Design the deck over a cargo drone's bay; 40 a year. It carries the cargo release, tank and power bus, and ties bay to firewall. Datum: release centre, y aft.

- Bay walls, 4 mm thick: x = ±126, y = -222 to 130. A cross beam, 70 × 9 mm, is bonded underneath at y = 0.
- Firewall, 6 mm thick: front face at y = 317, leaning 6°. The shell narrows to x = ±115 there.
- Release: M4 screws at (16, -14) and (-16, 14). The cargo's eye, 24 × 3 mm, rises through the middle.
- Bus carrier: M3 at x = ±76, y = -268 and -146. Contactor: M3 at x = ±28, y = -253.
- Tank, 200 mm wide: 20 mm straps at y = -86 and -46.
- Battery plugs: stay behind y = -307.

Equipment behind the bay must be reachable from above. Cargo pulls down with 333 N in a gust.

One flat panel can do all of this, so I cut it from 4 mm birch plywood by laser. It lies on both walls and bonds to them.

Under the release, roof and beam act as one 13 mm section. The load of 333 N over 250 mm gives 21 N m, and 58 mm of width is left beside the eye's slot, so the stress is about 13 MPa. The slot is 26 × 12 mm, which leaves the eye room to swing in.

Behind the bay the panel becomes two arms about 21 mm wide, with the middle open so that hands reach the equipment below. The arms widen inward near the firewall and end in tabs 14 mm wide that pass into it, so the joint does not rest on an edge bond.

Six 4.1 mm holes take M3 inserts, since threads in plywood would strip. Slots of 22 × 4 mm pass the tank straps right beside the tank. The front corners have 20 mm radii.

The part in CadQuery (millimetres):

```python
"""Roof. Lies on both keels, the bay's walls; two arms run on aft as longerons, to the firewall.

Here the release's centre is at y = -24, and the panel's top at z = -22.
"""

import math
import cadquery as cq

BOND = 0.1  # glue line
PLY = 4
SIDES = (1, -1)
CLEAR = {2.2: 2.4, 3: 3.4, 4: 4.5, 5: 5.5, 6: 6.6}  # clearance holes, ISO 273 medium
CHINE_TILT = 6
HULL_ROWS = [  # y, half width, crown, keel
    (-743, 0, 0, 0), (-728, 66, 15, 55), (-690, 112, 38, 103), (-630, 139, 72, 134), (-540, 161, 120, 158), (-420, 179, 172, 181),
    (-290, 189, 206, 201), (-150, 188, 207, 215), (0, 175, 171, 215), (110, 158, 126, 198), (210, 137, 76, 158), (310, 114, 20, 108)]
HULL_FULLNESS = 3.9  # superellipse power below the chine
HULL_DRAFT, HULL_WALL, HULL_END = 3, 1.7, HULL_ROWS[-1][0]
BAY_REAR = 106
FIREWALL_Y = 300
FIREWALL = 6
KEEL_X, ROOF_Z, ROOF_FRONT = 126, -22, -325
ROOF_ARM, ROOF_TAB = (107, 238), (90, 104)  # the arms' inner edge and where they widen; their tabs in the firewall
RELEASE_Y = -24
RELEASE_SCREWS = [(16, -14), (-16, 14)]
EYE_SLOT = (26, 12)
TANK_HALF = 100
TANK_STRAP_Y = (-110, -70)
STRAP = (20, 1.5)
CARRIER_SCREWS = [(s * 76, y) for y in (-292, -170) for s in SIDES]
CONTACTOR = ((0, -277), 44)  # middle of the underside, width
UNIT_LUG = 6
INSERT_HOLE = 4.1


def brick(xs, ys, zs, corner=0):
    """A box between these limits, its upright edges rounded."""
    spans = [sorted(pair) for pair in (xs, ys, zs)]
    box = cq.Workplane("XY", origin=tuple(a for a, b in spans)).box(*(b - a for a, b in spans), centered=False)
    return box.edges("|Z").fillet(corner) if corner else box


def about(middle, size):
    return middle - size / 2, middle + size / 2


def polar(radius, angle):
    return radius * math.cos(math.radians(angle)), radius * math.sin(math.radians(angle))


def hull(inset):
    """The fuselage below the chine, inset from its skin. It runs on past the tail's trim line."""
    nose, sections = HULL_ROWS[0][0], []
    sizes = cq.Edge.makeSpline(
        [cq.Vector(*row[1:]) for row in HULL_ROWS], parameters=[math.sqrt(row[0] - nose) for row in HULL_ROWS])._geomAdaptor()
    for k in range(28):
        root = 0.8 + (math.sqrt(HULL_END + 25 - nose) - 0.8) * math.sin(1.3 * k / 27) / math.sin(1.3)
        size = cq.Vector(sizes.Value(root)).toTuple()
        slope = [m / (2 * root) for m in cq.Vector(sizes.DN(root, 1)).toTuple()]
        ahead = slope[0] / math.hypot(1, slope[0])
        wide, _, keel = (v + inset * (m * ahead - math.hypot(1, m)) for v, m in zip(size, slope))
        y = nose + root ** 2 + inset * ahead
        lean, arch = keel * math.tan(math.radians(HULL_DRAFT)), []
        for step in range(19):
            u, v = polar(1, step * 10)
            scale = (abs(u) ** HULL_FULLNESS + abs(v) ** HULL_FULLNESS) ** (-1 / HULL_FULLNESS)
            arch.append(cq.Vector((wide - lean * v * scale) * u * scale, y, -keel * v * scale))
        ends = [cq.Vector(-lean, 0, -way * keel) * math.radians(10) for way in SIDES]
        bottom = cq.Edge.makeSpline(arch, tangents=ends, parameters=list(range(len(arch))), scale=False)
        sections.append(cq.Wire.assembleEdges([bottom, cq.Edge.makeLine(arch[-1], arch[0])]))
    return cq.Solid.makeLoft(sections)


def firewall_y(z, depth=0):
    """Where a deck at this height meets the firewall, so far behind its front face."""
    tilt = math.radians(CHINE_TILT)
    return (FIREWALL_Y - FIREWALL + depth + z * math.sin(tilt)) / math.cos(tilt)


under = ROOF_Z - PLY

# The panel's outline, trimmed to the inside of the fuselage, to which it is bonded
half, rear = KEEL_X + PLY / 2, firewall_y(under)
corners = [(-half, ROOF_FRONT), (half, ROOF_FRONT), (half, rear), (-half, rear)]
outline = cq.Face.makeFromWires(cq.Wire.makePolygon([cq.Vector(x, y, under) for x, y in corners], close=True))
section = outline.intersect(hull(HULL_WALL + BOND)).Faces()[0]
panel = cq.Solid.extrudeLinear(section, cq.Vector(0, 0, PLY))

roof = (
    cq.Workplane("XY", origin=(0, 0, ROOF_Z))
    .newObject([panel])
    .edges("|Z").edges("<Y").fillet(20)
    .cut(brick(about(0, 2 * ROOF_ARM[0]), (BAY_REAR + PLY, ROOF_ARM[1]), (-200, 0), 8))
    .cut(brick(about(0, 2 * ROOF_TAB[0]), (200, 400), (-200, 0)))
)
for s in SIDES:
    roof = roof.union(brick([s * x for x in ROOF_TAB], (firewall_y(under, -1), firewall_y(under, FIREWALL - BOND)), (under, ROOF_Z)))

# Screws of the carrier and of the contactor's lugs
(x, y), width = CONTACTOR
lugs = [(x + s * (width / 2 + UNIT_LUG), y) for s in SIDES]
roof = roof.pushPoints(CARRIER_SCREWS + lugs).hole(INSERT_HOLE)

# Tank straps
for s in SIDES:
    for y in TANK_STRAP_Y:
        roof = roof.cut(brick((s * TANK_HALF, s * (TANK_HALF + PLY)), about(y, STRAP[0] + 2), (-200, 0)))

# Release
roof = (
    roof.cut(brick(about(0, EYE_SLOT[0]), about(RELEASE_Y, EYE_SLOT[1]), (-200, 0), 2))
    .pushPoints([(x, RELEASE_Y + y) for x, y in RELEASE_SCREWS])
    .hole(CLEAR[4])
)

result = roof
```
